One block joins the motor, pump, tank and valves of a lift table's power pack.

- Datum: the shaft's axis at the motor's flange.
- Motor: 120 mm square flange, 80 mm spigot 3 mm long, four M6 on a 100 mm square.
- Pump, inside the tank: face 56 mm behind the datum, 32 mm pilot with an O-ring and a shaft seal. Seen from the motor, the outlet lies 26 mm left and 10 mm down, and two M8 screws lie 20 mm left and 30 mm down, and 22 mm right and 12 mm up. A 26 mm coupling turns between the shafts.
- Tank: 104 mm neck bore round the axis, flange 44 mm behind the datum, four M6 on a 100 mm square. The joint must hold oil.
- Base plate: 84 mm below the axis; two M10 screws, 82 mm apart.
- Four size 08 cartridge valves: relief before the check valve; lowering valve behind it, returning through a flow valve to the tank.
- G1/4 hose outlet on top. Room above the axis: 90 mm, fittings included.
- 4.9 L/min, 140 bar.
- 500 a year.

Every face of this block needs machined holes, so a casting would save little at 500 a year. I mill it from 6061-T6, which cuts fast and needs no paint indoors.

The body is 120 mm square to match the motor's flange, and extends down to stand on the base plate. It is 44 mm thick. The valves' mouths are 20.6 mm wide and lie in mid-thickness, which leaves 11.7 mm of metal on each side.

Motor and pump are centred on one axis by an 80 mm recess and a 32 mm through bore, and the coupling runs in that bore. On the pump's side, a 103.7 mm spigot with an O-ring groove enters the tank's neck and seals it.

The pump's 5 mm port passes 4.9 L/min at 4.2 m/s. Two 6 mm galleries, 104 and 116 mm long, link the valves. They are drilled straight in from outside, and their mouths are threaded M8 x 1 for plugs.

The part in CadQuery (millimetres):

```python
"""Valve block. Carries the motor at +x, pump and tank at -x, and all four valves."""

import math
import cadquery as cq

SIDES = (-1, 1)
PITCH = {3: 0.5, 4: 0.7, 5: 0.8, 6: 1, 8: 1.25, 10: 1.5, 12: 1.75, 16: 2}
TAP_DRILL = {3: 2.5, 4: 3.3, 5: 4.2, 6: 5, 8: 6.8, 10: 8.5, 12: 10.2, 16: 14}
DRILL_POINT = math.tan(math.radians(20)) / 2  # of a 140 degree drill, in diameters
BASE_T = 6
CORD_GROOVE = 3.6
CORD_DEPTH = 2.1
PORT_BORE = 5
PACK_AT = (315, -10, 95)
PLATE_T = 5
BLOCK_W, BLOCK_T, BLOCK_BOLTS, BLOCK_FEET = 120, 44, 100, 82
MOTOR_SPIGOT, MOTOR_RECESS, PUMP_PILOT, NECK_SPIGOT_L, NECK_LEAD = 80, 3.5, 32, 12, 2
FLANGE_TAP, BLOCK_TAP, PLUG_TAP, PLUG_DRILL = 12.5, 20, 10, (7, 12)  # depths of the M6, the M8 and M10, and the M8 x 1 threads
PASSAGE_D, RISER_D, RISER_Y, SIDE_PORT, VALVE_Z, SOLENOID_Z = 6, 8, 26, 44, -10, 28
CAVITY_THREAD, CAVITY_CORE, CAVITY_NOSE, CAVITY_FLOOR = (19.05, 12.5), (17.5, 20), (12.7, 29), (12.4, 29.5)  # size 08 cavity, 3/4-16 UNF: diameter, depth
CAVITY_SEAT, CAVITY_LEAD = (20.6, 15), (14.4, 30)  # its cones for the O-rings, at the mouth (SAE J1926) and into the nose's bore: diameter, slope
RETURN_Y = 43
PILOT_LEAD = (33.5, 20)
OUTLET_TAP = 12.5
OUTLET_DRILL = (11.8, 19.5)
G14 = 13.16
PUMP_BOLTS = ((-20, -30), (22, 12))
TANK_T = 2
NECK_D = 108
PLATE_TOP = BASE_T + PLATE_T
BLOCK_DROP = PACK_AT[2] - PLATE_TOP
NECK_BORE = NECK_D - 2 * TANK_T


def turned(*profile):
    """A profile of (radius, z) revolved about z."""
    return cq.Workplane("XZ").polyline(profile).close().revolve(360, (0, 0, 0), (0, 1, 0))


def stepped_hole(*steps):
    """The room that a hole of (diameter, depth) steps takes, from z = 0 down."""
    tops = [0, *[depth for _, depth in steps]]
    walls = [(d / 2, -z) for (d, depth), top in zip(steps, tops) for z in (top, depth)]
    return turned((0, 0), *walls, (0, -tops[-1] - DRILL_POINT * steps[-1][0]))


def tap_drill_depth(d, depth, pitches=3):
    return depth + pitches * PITCH[d]


def blind_thread(d, depth, pitches=3):
    """A tapped hole, drilled so many pitches deeper."""
    return stepped_hole((d, depth), (TAP_DRILL[d], tap_drill_depth(d, depth, pitches)))


def corners(length, width):
    return [(a * length / 2, b * width / 2) for a in SIDES for b in SIDES]


RELIEF_PORT = cq.Location((-BLOCK_T / 2, -BLOCK_W / 2, VALVE_Z), (90, 0, 0))
CHECK_PORT = cq.Location((-BLOCK_T / 2, -RISER_Y, BLOCK_W / 2))
LOWERING_PORT = cq.Location((-BLOCK_T / 2, BLOCK_W / 2, SOLENOID_Z), (-90, 0, 0))
FLOW_PORT = cq.Location((-BLOCK_T / 2, BLOCK_W / 2, VALVE_Z), (-90, 0, 0))
OUTLET_PORT = cq.Location((-BLOCK_T / 2, SIDE_PORT, BLOCK_W / 2))
GALLERY_PORT = cq.Location((-BLOCK_T / 2, -BLOCK_W / 2, SIDE_PORT), (90, 0, 0))
RETURN_PORT = cq.Location((-BLOCK_T / 2, RISER_Y, -BLOCK_DROP), (180, 0, 0))
CAVITIES = (RELIEF_PORT, CHECK_PORT, LOWERING_PORT, FLOW_PORT)
PUMP_FACE, NECK_SPIGOT_D = -BLOCK_T - NECK_SPIGOT_L, NECK_BORE - 0.3
PUMP_PORT, *TANK_PORTS = (cq.Location((PUMP_FACE, y, VALVE_Z), (0, -90, 0)) for y in (-RISER_Y, -RETURN_Y, RETURN_Y))  # back from the relief and the flow valve
PORT_DEPTH, NOSE_DEPTH, RISER_DEPTH = NECK_SPIGOT_L + BLOCK_T / 2, BLOCK_W / 2 - RISER_Y - 1, BLOCK_W / 2 - VALVE_Z + 4
DROP_DEPTH, GALLERY_DEPTH, RETURN_DEPTH = BLOCK_W / 2 - SOLENOID_Z, BLOCK_W / 2 + SIDE_PORT, BLOCK_DROP + SOLENOID_Z + 4
FLANGE_PITCHES = 1.5  # drilled past the M6 threads, to keep clear of the passages


def cone_depth(cone, bore):
    """cone: (diameter, slope) at the mouth of a bore."""
    return (cone[0] - bore) / 2 / math.tan(math.radians(cone[1]))


def cavity():
    """The room that a size 08 cavity takes, from z = 0 down."""
    (thread, thread_z), (core, core_z), (nose, nose_z), (floor, floor_z) = CAVITY_THREAD, CAVITY_CORE, CAVITY_NOSE, CAVITY_FLOOR
    return turned(
        (0, 0),
        (CAVITY_SEAT[0] / 2, 0),
        (thread / 2, -cone_depth(CAVITY_SEAT, thread)),
        (thread / 2, -thread_z),
        (core / 2, -thread_z),
        (core / 2, -core_z),
        (CAVITY_LEAD[0] / 2, -core_z),
        (nose / 2, -core_z - cone_depth(CAVITY_LEAD, nose)),
        (nose / 2, -nose_z),
        (floor / 2, -nose_z),
        (floor / 2, -floor_z),
        (0, -floor_z),
    )


block = cq.Workplane("XY").box(BLOCK_T, BLOCK_W, BLOCK_W / 2 + BLOCK_DROP, centered=(False, True, False)).translate((-BLOCK_T, 0, -BLOCK_DROP))

# the neck's spigot with its cord groove, as (x, radius)
r = NECK_SPIGOT_D / 2
groove_r = NECK_BORE / 2 - CORD_DEPTH
groove_x = PUMP_FACE + (NECK_SPIGOT_L - CORD_GROOVE) / 2
spigot = (
    cq.Workplane("XY")
    .polyline([
        (PUMP_FACE, 0),
        (PUMP_FACE, r - NECK_LEAD * math.tan(math.radians(30))),
        (PUMP_FACE + NECK_LEAD, r),
        (groove_x, r),
        (groove_x, groove_r),
        (groove_x + CORD_GROOVE, groove_r),
        (groove_x + CORD_GROOVE, r),
        (-BLOCK_T, r),
        (-BLOCK_T, 0),
    ])
    .close()
    .revolve(360, (0, 0, 0), (1, 0, 0))
)

# the pump's pilot bore and the motor's recess, as (x, radius)
bore = (
    cq.Workplane("XY")
    .polyline([
        (PUMP_FACE, 0),
        (PUMP_FACE, PILOT_LEAD[0] / 2),
        (PUMP_FACE + cone_depth(PILOT_LEAD, PUMP_PILOT), PUMP_PILOT / 2),
        (-MOTOR_RECESS, PUMP_PILOT / 2),
        (-MOTOR_RECESS, MOTOR_SPIGOT / 2),
        (0, MOTOR_SPIGOT / 2),
        (0, 0),
    ])
    .close()
    .revolve(360, (0, 0, 0), (1, 0, 0))
)
block = block.union(spigot).cut(bore)

for room, mouths in (
    (blind_thread(8, BLOCK_TAP), [cq.Location((PUMP_FACE, y, z), (0, -90, 0)) for y, z in PUMP_BOLTS]),
    (blind_thread(6, FLANGE_TAP, FLANGE_PITCHES), [cq.Location((x, y, z), (0, turn, 0)) for x, turn in ((0, 90), (-BLOCK_T, -90)) for y, z in corners(BLOCK_BOLTS, BLOCK_BOLTS)]),
    (blind_thread(10, BLOCK_TAP), [cq.Location((-BLOCK_T / 2, s * BLOCK_FEET / 2, -BLOCK_DROP), (180, 0, 0)) for s in SIDES]),
    (cavity(), CAVITIES),
    (stepped_hole((PORT_BORE, PORT_DEPTH)), [PUMP_PORT]),
    (stepped_hole((8, PLUG_TAP), PLUG_DRILL, (PORT_BORE, PORT_DEPTH)), TANK_PORTS),  # M8 x 1
    (stepped_hole((PORT_BORE, NOSE_DEPTH)), (RELIEF_PORT, LOWERING_PORT, FLOW_PORT)),
    (stepped_hole((RISER_D, RISER_DEPTH)), [CHECK_PORT]),
    (stepped_hole((G14, OUTLET_TAP), OUTLET_DRILL, (PORT_BORE, DROP_DEPTH)), [OUTLET_PORT]),
    (stepped_hole((8, PLUG_TAP), PLUG_DRILL, (PASSAGE_D, GALLERY_DEPTH)), [GALLERY_PORT]),  # M8 x 1, plugged
    (stepped_hole((8, PLUG_TAP), PLUG_DRILL, (PASSAGE_D, RETURN_DEPTH)), [RETURN_PORT]),
):
    for mouth in mouths:
        block = block.cut(cq.Workplane(obj=room.val().moved(mouth)))

result = block
```
